- Keeps rain out between a rover's hull and its two flush covers. 20 a year.
- Datum: hull centreline and front edge. The hull's top is flat, 270 mm wide and 376 long.
- Support below: 10 mm along each side, 8 at front and rear, and a strip from 170 to 191 mm under the seam.
- The seam between the covers is a 0.6 mm gap ending at 178 mm.
- Screws pass at ±28 and ±78, at 5, 173.5, 188 and 371 mm; and at ±129, at 27.5, 73.5, 119.5, 165.5, 210.5, 256.5, 302.5 and 348.5 mm.
- Round each screw sits a spacer, 6 mm across and 1.5 high, which sets the gap.
- The covers come off for service.

Thin covers held by 32 screws bow a little between them, so the seal has to be soft and follow. I take closed-cell foam, 2.4 mm thick. The spacers let it be squeezed to 1.5 mm, by 37%, and no further, however hard a screw is turned.

It is one piece, cut to outline from sheet without tooling. A frame with separate strips would have joints at the corners, where water gets in. The sides are 12 mm wide and the ends 11. A web of 26.5 mm runs under the seam and takes the screw rows of both covers, so the gap between them opens onto foam.

The 6 mm holes fit the spacers. On the inner side of each hole 3 mm of foam remains, but most of it overhangs the support: only 1 mm is squeezed at the side rows, 0.5 mm at the front cover's last row, and none at the other three cross rows. So the sealing line has to run on the outer side of the screws. There it is 2 mm or more along the hull's edges, but a seam gap that ends at 178 mm leaves only 0.9 mm between itself and the front cover's last row.

That is too little to keep the seam's water out. So I ask the covers' designer to move the seam back 3 mm, with a longer front cover, a shorter rear one and every screw where it is. The gap then ends at 181 mm, where the model below has it. This leaves 3.9 mm of foam in front of the gap and 4 mm behind it, and the narrowest places are the 2 mm at the hull's front and rear edges. Rain that creeps under a screw's head also gets past the foam, so I have each head bedded in neutral-cure silicone sealant. Whenever a cover comes off, the old sealant is cleaned away and the heads are bedded afresh.

The model, in build123d:

```python
"""Lid gasket. One frame under deck (front cover) and lid (rear cover), with a web under the seam between them.
y = 0 lies 74 mm behind the hull's front edge, and y runs to the rear."""

from build123d import *

BODY_X = 135
NOSE_Y = -74
TAIL_Y = 302
SKIN_T = 2
FRAME_T = 6
RAIL = 8
INNER_X = BODY_X - SKIN_T
FRAME_YS = [NOSE_Y + SKIN_T + FRAME_T / 2, (NOSE_Y + TAIL_Y) / 2, TAIL_Y - SKIN_T - FRAME_T / 2]
FRAME_SCREW_X = 28
BAY_YS = [(a + b) / 2 for a, b in zip(FRAME_YS, FRAME_YS[1:])]
RAIL_X = INNER_X - RAIL / 2
RAIL_TOP_YS = [-69, -23, 23, 69]
SEAM_Y = 107  # the rear cover's front edge, moved back 3 mm to leave foam between the seam gap and the screws
SEAM_SCREW_Y = SEAM_Y - 7.5
COVER_SCREW_XS = [s * x for s in (-1, 1) for x in (FRAME_SCREW_X, 78)]
DECK_SCREWS, LID_SCREWS = ([(x, y) for y in ends for x in COVER_SCREW_XS] + [(s * RAIL_X, bay + y) for s in (-1, 1) for y in RAIL_TOP_YS]
                           for bay, ends in zip(BAY_YS, ((FRAME_YS[0], SEAM_SCREW_Y), FRAME_YS[1:])))
GASKET_T, LIMITER_D = 2.4, 6  # the foam is squeezed by 37%, down to spacers as thick as the deck


def at(point, way=(0, 0, 1), across=None):
    """A place whose z axis points along way."""
    return Location(Plane(origin=point, x_dir=across, z_dir=way))


def outline(points, plane=Plane.XY):
    """A closed outline; a third number rounds that corner."""
    with BuildSketch(plane) as sketch:
        Polygon(*[p[:2] for p in points], align=None)
        for p in points:
            if len(p) > 2:
                fillet(sketch.vertices().sort_by_distance((p[0], p[1], 0))[0], p[2])
    return sketch.sketch


def both_sides(half):
    """An outline that is symmetric about its y axis."""
    return half + [(-p[0], *p[1:]) for p in reversed(half)]


def holes(points, diameter, way=(0, 0, 1), depth=TAIL_Y):
    with Locations(*[at(p, way) for p in points]):
        Hole(diameter / 2, depth)


def deck_sheet(y0, y1):
    with BuildSketch() as sketch:
        with Locations((0, (y0 + y1) / 2)):
            RectangleRounded(2 * BODY_X, y1 - y0, 1)
    return sketch.sketch


bays = [(FRAME_YS[0] + FRAME_T, SEAM_SCREW_Y - FRAME_T), (FRAME_YS[1] + FRAME_T, FRAME_YS[2] - FRAME_T)]
with BuildPart() as part:
    extrude(deck_sheet(NOSE_Y, TAIL_Y), GASKET_T)
    for y0, y1 in bays:
        extrude(outline(both_sides([(RAIL_X - 6, y0, 3), (RAIL_X - 6, y1, 3)])), GASKET_T, mode=Mode.SUBTRACT)
    holes(DECK_SCREWS + LID_SCREWS, LIMITER_D)

result = part.part
```
